We hang a tank platform from the side of a crane trolley at two points, 1,700 mm apart. At each point please design the seat on the trolley's side beam.

The beam is a closed tube, 280 mm high with 12 mm walls and 24 mm outside corner radii; the seat is centred on its height. The platform arrives with a foot plate, 160 mm wide, 240 mm high and 12 mm thick. It has six 13.5 mm holes for M12 bolts, in two columns 120 mm apart and three rows 75 mm apart. Tank and platform together weigh about 300 kg, shared by the two seats, and their weight acts 460 mm out from the seat's face. The platform must come off with a spanner from outside. Expect splashes and hosing. 40 a year.

The tube is closed, so the bolts need threads on the outside. I use a welded pad with six M12 holes tapped through it, on the foot plate's own 120 × 75 mm pattern.

Half of 300 kg at 460 mm makes about 0.68 kN m. If only the top two bolts took it, 150 mm above the bottom row, each would pull 0.68 / 0.15 / 2 = 2.3 kN, which an M12 carries easily. So I take plain S235 plate, 15 mm thick, which gives the thread more than one diameter of depth.

The pad has the foot plate's outline, 160 × 240 mm, and backs it completely. It passes the tube's flat by only 4 mm at top and bottom, where the weld fills the gap. The laser cuts it, and it is drilled, tapped and painted with the trolley, threads masked.

CAD program (build123d, mm):

```python
"""Hanger pad."""

from build123d import *

HANGER = (160, 240)
HANGER_PAD_T = 15
HANGER_BOLTS = (120, 75, 2, 3)


def grid(dx, dy, nx=2, ny=2):
    return [((i - (nx - 1) / 2) * dx, (j - (ny - 1) / 2) * dy) for i in range(nx) for j in range(ny)]


def pad(w, h, t, points=(), d=0, r=4):
    """A rectangular plate on z = 0, with holes of one size."""
    with BuildPart() as part:
        with BuildSketch():
            RectangleRounded(w, h, r) if r else Rectangle(w, h)
            if points:
                with Locations(*points):
                    Circle(d / 2, mode=Mode.SUBTRACT)
        extrude(amount=t)
    return part.part


result = pad(*HANGER, HANGER_PAD_T, grid(*HANGER_BOLTS), 12)
```
